A processor goes into its socket already clipped to its heat sink, and the contacts are easily bent. Two upright guides at opposite corners of the socket frame must steer the pair down. Design the guide.

The frame is a flat stainless plate, 1.5 mm thick. The guide's axis is 5 mm from its nearest edge. Under the plate lie a thin film and live copper, so nothing may stand out below. The sink's guide holes are 4.4 mm in diameter and level with the processor. Guidance must begin at least 12 mm before the processor reaches the socket's rim, which is 3.25 mm above the plate's top. The cover is 34 mm above the plate.

A sink that slips can knock the tip sideways with 20 N. Four per server make 800,000 a year.

A plain headed pin does this, cold headed in soft steel and zinc plated, which suits 800,000 a year.

The shaft is 4 mm in diameter, 0.4 mm less than the sink's hole. It stands 18.5 mm above the plate, so guidance starts 15.25 mm above the socket's rim. The tip is tapered over its last millimetre to find the hole.

The foot is 5 mm in diameter and 1.3 mm long, within 0.05 mm either way. A foot as long as the plate is thick leaves nothing for tolerance: in a plate 0.1 mm thin it stands out 0.1 mm below, into the film over live copper. At its longest, 1.35 mm, the shorter foot still ends 0.05 mm inside that plate. It is knurled and pressed in from above. A 6 mm shoulder, 0.8 mm thick, seats on the plate and holds the post square.

A 20 N knock at the tip bends the shaft at the shoulder: 20 x 17.7 / 6.28 = 56 MPa, which soft steel takes. The foot is softer than the stainless plate, so its grip has to be tested.

The model, in FreeCAD:

```python
"""Guide post, tip up. z = 0 is the plate's underside; the plate's top is at z = 1.5."""

import FreeCAD as App
import Part
from FreeCAD import Vector

PIN_SHOULDER = 0.8
BOLSTER_T = 1.5

d = 4
head = 5
h = 20
t = BOLSTER_T
foot = 1.3  # shorter than the plate is thick, so that it never stands out below

rim, top = head / 2 + 0.5, t + PIN_SHOULDER

profile = Part.makePolygon([
    Vector(0, 0, t - foot),
    Vector(head / 2, 0, t - foot),
    Vector(head / 2, 0, t),
    Vector(rim, 0, t),
    Vector(rim, 0, top),
    Vector(d / 2, 0, top),
    Vector(d / 2, 0, h - 1),
    Vector(d / 2 - 0.5, 0, h),
    Vector(0, 0, h),
    Vector(0, 0, t - foot),
])

result = Part.Face(profile).revolve(Vector(0, 0, 0), Vector(0, 0, 1), 360)
Part.show(result)
```
